Design one blade of a four-bladed lift propeller for a spraying drone, turning clockwise seen from above. It pivots on an upright steel bush, 7.9 mm across, 17 mm from the shaft. Two hub plates stand 11.7 mm apart there, and the gap also holds two 0.5 mm washers and a wave washer that works at 0.7 mm. The next blades pivot at 90° to either side. A neighbouring rotor's disc begins 322 mm from the shaft. The four blades together must lift 61 N at about 4,200 rpm and 120 N below 6,200 rpm. They meet rain, grit and farm chemicals, and teams replace them singly. Production takes 3,200 a year, before spares.

A twisted aerofoil in these numbers is a moulding. Glass-filled nylon gives stiffness, and its toughness suits grit and knocks.

The tip stands 270 mm from the shaft, 52 mm short of the next disc. The chord grows from 15 mm at the shank to 44 mm at 140 mm radius and narrows to 7 mm at the tip. Pitch is 190 mm over the working part. Edges stay 0.9 mm thick so that they fill.

The blade weighs about 30 g, centred 124 mm from the shaft. At 6,200 rpm (649 rad/s) it pulls 0.030 × 0.124 × 649² = 1.6 kN. The eye is 10 mm high, all that the washers leave, and 17 mm across, which keeps 7 mm between neighbours. Its net section of 89 mm² sees 18 MPa on average. The shank is weaker: its 15 × 4.4 = 66 mm² sees 24 MPa, with bending on top. Glass-filled nylon cracks first in sharp inner corners, and with such corners between shank and eye a blade could tear off there. So 2 mm radii join the two, above and below the shank. They fit in the (10 − 4.4) / 2 = 2.8 mm by which the eye overtops it on each side, and stay clear of the washers.

At 30 N of lift the blade bends upward until the pull balances it, at under 2°, which relieves the flat shank. Thrust and fatigue are to be tested on a stand.

CAD program (CadQuery, mm):

```python
"""CW blade. The origin is the pivot, halfway up the eye; the blade runs along +x, and the shaft stands at x = -17."""

import math
import cadquery as cq

SIDES = (1, -1)
PIVOT_R = 17
BUSH_D = 8
EYE_D = 17
EYE_T = 10
PROP_PITCH = 190
EDGE_T = 0.9
CAMBER = 0.04
ROOT_RADIUS = 2  # between eye and shank, above and below
ROOT_PLAN = [(0, -8.3), (13, -6.6), (13, 6.6), (0, 8.3)]  # covers the shank's full width at the eye, then sinks into its sides
ROOT_UPPER = [(0, 4.3), (8.44, 4.3), (10.09, 2.33), (12.6, 1.9)]  # starts just inside the eye's wall and runs out flat into the shank
ROOT_LOWER = [(12.6, -1.9), (10.09, -2.33), (8.44, -4.3), (0, -4.3)]
BLADE_ROWS = ((20, 15, 4.4, 0), (32, 15, 4.4, 0.05), (52, 20, 4.3, 0.5), (78, 31, 4.1, 0.9), (108, 41, 4, 1), (140, 44, 3.7, 1), (175, 41, 3.2, 1), (210, 34, 2.6, 1), (238, 25, 2.1, 1), (258, 16, 1.6, 1), (270, 7, 1.2, 1))


def aerofoil(row, pitch, hand):
    """Points of a blade's section from leading to trailing edge: y, the camber line's height, half the thickness."""
    r, chord, thick, blend = row
    rise, points = blend * min(pitch / (2 * math.pi * r), 0.45), []
    for s in (0, 0.08, 0.2, 0.4, 0.6, 0.8, 1):
        foil = EDGE_T + (thick - EDGE_T) * math.sin(math.pi * s ** 0.7)
        middle = chord * (rise * (0.5 - s) + blend * CAMBER * 4 * s * (1 - s))
        points.append((hand * chord * (0.5 - s), middle, (blend * foil + (1 - blend) * thick) / 2))
    return points


def blade_body(rows, pitch, hand, shift=0.0):
    """A twisted blade along +x; hand 1 lifts when it turns anticlockwise."""
    sections = []
    for row in rows:
        points = aerofoil(row, pitch, hand)
        x, ends = row[0] - shift, (points[0], points[-1])
        back, face = [[cq.Vector(x, y * (1 - 0.2 * points[0][2] / row[1]), z + s * t) for y, z, t in points] for s in SIDES]
        nose, tail = [cq.Vector(x, y, z) for y, z, _ in ends]
        lands = [(back[-1], tail), (tail, face[-1]), (face[0], nose), (nose, back[0])]
        lines = [cq.Edge.makeLine(a, b) for a, b in lands]
        upper = cq.Edge.makeSpline(back, parameters=list(range(7)))
        lower = cq.Edge.makeSpline(face[::-1], parameters=list(range(7)))
        sections.append(cq.Wire.assembleEdges([upper, *lines[:2], lower, *lines[2:]]))
    return cq.Workplane(obj=cq.Solid.makeLoft(sections))


hand = -1

root_profile = (
    cq.Workplane("XZ")
    .moveTo(*ROOT_UPPER[0])
    .lineTo(*ROOT_UPPER[1])
    .radiusArc(ROOT_UPPER[2], -ROOT_RADIUS)
    .lineTo(*ROOT_UPPER[3])
    .lineTo(*ROOT_LOWER[0])
    .lineTo(*ROOT_LOWER[1])
    .radiusArc(ROOT_LOWER[2], -ROOT_RADIUS)
    .lineTo(*ROOT_LOWER[3])
    .close()
)
root = (
    cq.Workplane("XY")
    .polyline(ROOT_PLAN)
    .close()
    .extrude(EYE_T / 2, both=True)
    .intersect(root_profile.revolve(360, (0, 0, 0), (0, 1, 0)))
)

eye = (
    cq.Workplane("XZ")
    .polyline([(0, EYE_T / 2), (EYE_D / 2 - 0.03, EYE_T / 2), (EYE_D / 2, 0.3), (EYE_D / 2 - 0.04, -EYE_T / 2), (0, -EYE_T / 2)])
    .close()
    .revolve(360, (0, 0, 0), (0, 1, 0))
)

bore = cq.Workplane("XY").circle((BUSH_D + 0.1) / 2).extrude(EYE_T, both=True)

result = (
    eye
    .union(blade_body(BLADE_ROWS, PROP_PITCH, hand, PIVOT_R))
    .union(root)
    .cut(bore)
)
```
